Two vacuum bars hang under a gripper frame, each from two points. At each point four M5 screws come down through spacer sleeves, 8 mm across, into the bar. This part lies between the sleeves and the bar, and spreads their load over its thin top.

- Threads in the bar: (±18, ±24.5) from the part's centre, the longer pitch along the bar.
- Bar: 110 wide, with a flat top of 102 and a 3 mm wall. It ends 67 from the centre one way; the other way a lid starts at 78.
- A 50 kg panel hangs from four such points. Held upright, it loads each with 8 N m.
- It rides on the arm's far end, so it should be light.
- 240 a year, indoors.

Four narrow sleeves standing straight on the bar would press on it at four small spots when the panel is tilted and the load tips. A flat plate between them makes one broad seat.

I choose 6 mm aluminium 6061-T6, laser-cut. At 52 x 110 mm it weighs about 90 g; steel would weigh nearly three times that, at the far end of the arm.

The long side lies along the bar, where it bridges the most wall. It reaches 55 each way, which leaves 12 mm to the bar's end and 23 to the lid. Across the bar, 52 mm puts 8 mm outside the screws' centres.

The 8 N m acts over a screw pitch of at least 36 mm, so a pair of screws sees about 220 N. The holes are 5.5, and the corners are rounded to 10.

CAD program (OpenSCAD, mm):

```openscad
// Slider foot.

$fn = 96;

CLEAR_5 = 5.5;
SLIDER_FOOT = [52, 110, 6];
SLIDER_SCREW = [18, 24.5];
CORNER_R = 10;
eps = 0.01;

function corners(x, y) = [[x, y], [-x, y], [-x, -y], [x, -y]];

// A centred rectangle, with its corners rounded to r.
module flat(w, h, r = 0) {
    offset(r = r)
        square([w - 2 * r, h - 2 * r], center = true);
}

// Round holes that are cut through a plate of thickness t.
module pierce(d, places, t) {
    for (place = places)
        translate([place[0], place[1], -eps])
            cylinder(d = d, h = t + 2 * eps);
}

w = SLIDER_FOOT[0];
length = SLIDER_FOOT[1];
t = SLIDER_FOOT[2];

difference() {
    linear_extrude(height = t)
        flat(w, length, CORNER_R);
    pierce(CLEAR_5, corners(SLIDER_SCREW[0], SLIDER_SCREW[1]), t);
}
```
